- 600 a year, for an industrial robot in oil mist.
- The part carries a cable harness out from the side of a casting to the point where it starts its free loop round the shoulder joint.
- Datum: the rear one of two M8 tapped holes in the casting's flat vertical side. The other is 70 mm forward at the same height. Both are 16 mm deep.
- The harness is held by a saddle clamp with two 6.6 mm holes, 96 mm apart. The clamp's centre is 102 mm forward of the datum and 148 mm above it. The harness passes through it rising forward at 30°. The clamp is 3 mm thick and comes with M6x10 screws, put in from the robot's side.
- The clamp's seat lies in the plane of the casting's side, beyond its edge, and faces in toward the robot.
- Load: about 50 N in any direction, from the loop of harness that swings with the arm.

Both seats lie in one plane, so a flat plate does the job without a bend. It is laser cut from S235, with two 9 mm holes for the M8 screws.

The thickness comes from the clamp's screws. The plate is tapped M6 for them, so no nuts have to be held behind it. At 6 mm it gives six full threads, and an M6x10 through the 3 mm clamp uses them all.

That thickness is ample for the load. 50 N on a 148 mm lever is 7.4 N m. Across the two screw holes 82 mm of plate is left, with a section modulus of 490 mm³, so it bears about 15 MPa.

The outline is 100 mm wide at the foot and leans forward to take in both clamp holes, which lie on a line square to the harness. Its corners are rounded by 6 to 30 mm, because cables hang next to them. That rounds the outline only: the laser leaves the cut edges square, and the harness crosses the front one 36 mm beyond the clamp, where its swing would chafe it on a square edge. So the outline's edge on the clamp's side is rounded by 1 mm all round after cutting. Six 7 mm holes are cut in the same pass.

The model, in CadQuery:

```python
"""Harness stand.

x runs forward, y up and z toward the robot. The datum, the rear M8 hole, is at x 236, y 444.
The face at z = 6 lies on the casting and carries the clamp.
"""

import math
import cadquery as cq

CLEAR = {4: 4.5, 5: 5.5, 6: 6.6, 8: 9, 10: 11, 12: 13.5, 16: 17.5, 20: 24}


def polar(r, angle, at=(0, 0)):
    return at[0] + r * math.cos(math.radians(angle)), at[1] + r * math.sin(math.radians(angle))


# Each corner as (x, y, radius)
STAND = [(222, 415, 6), (322, 415, 6), (322, 490, 20), (400, 548, 15), (403, 595, 20), (365, 654, 10), (305, 652, 20), (222, 562, 30)]
STAND_THICK = 6
STAND_SPOTS, STAND_CLAMP = [(236, 444), (306, 444)], ((338, 592), 30)
CLAMP_SPAN = 96
CLAMP_TAP = 6  # M6, threaded right through the plate
STAND_EDGE = 1  # the outline's round on the clamp's side, where the harness swings across the front edge

tie_spots = [(x, y - 18) for x, y in STAND_SPOTS] + [polar(20 * k, 138, (318, 537)) for k in range(4)]
clamp_spots = [polar(CLAMP_SPAN / 2, STAND_CLAMP[1] + turn, STAND_CLAMP[0]) for turn in (90, 270)]

stand = cq.Workplane("XY").polyline([(x, y) for x, y, r in STAND]).close().extrude(STAND_THICK)
for x, y, r in STAND:
    stand = stand.edges(cq.selectors.NearestToPointSelector((x, y, STAND_THICK / 2))).fillet(r)

result = (
    stand.faces(">Z").edges().fillet(STAND_EDGE)
    .faces(">Z").workplane(origin=(0, 0, 0))
    .pushPoints(STAND_SPOTS).hole(CLEAR[8])
    .pushPoints(tie_spots).hole(7)
    .pushPoints(clamp_spots).hole(CLAMP_TAP)
)
```
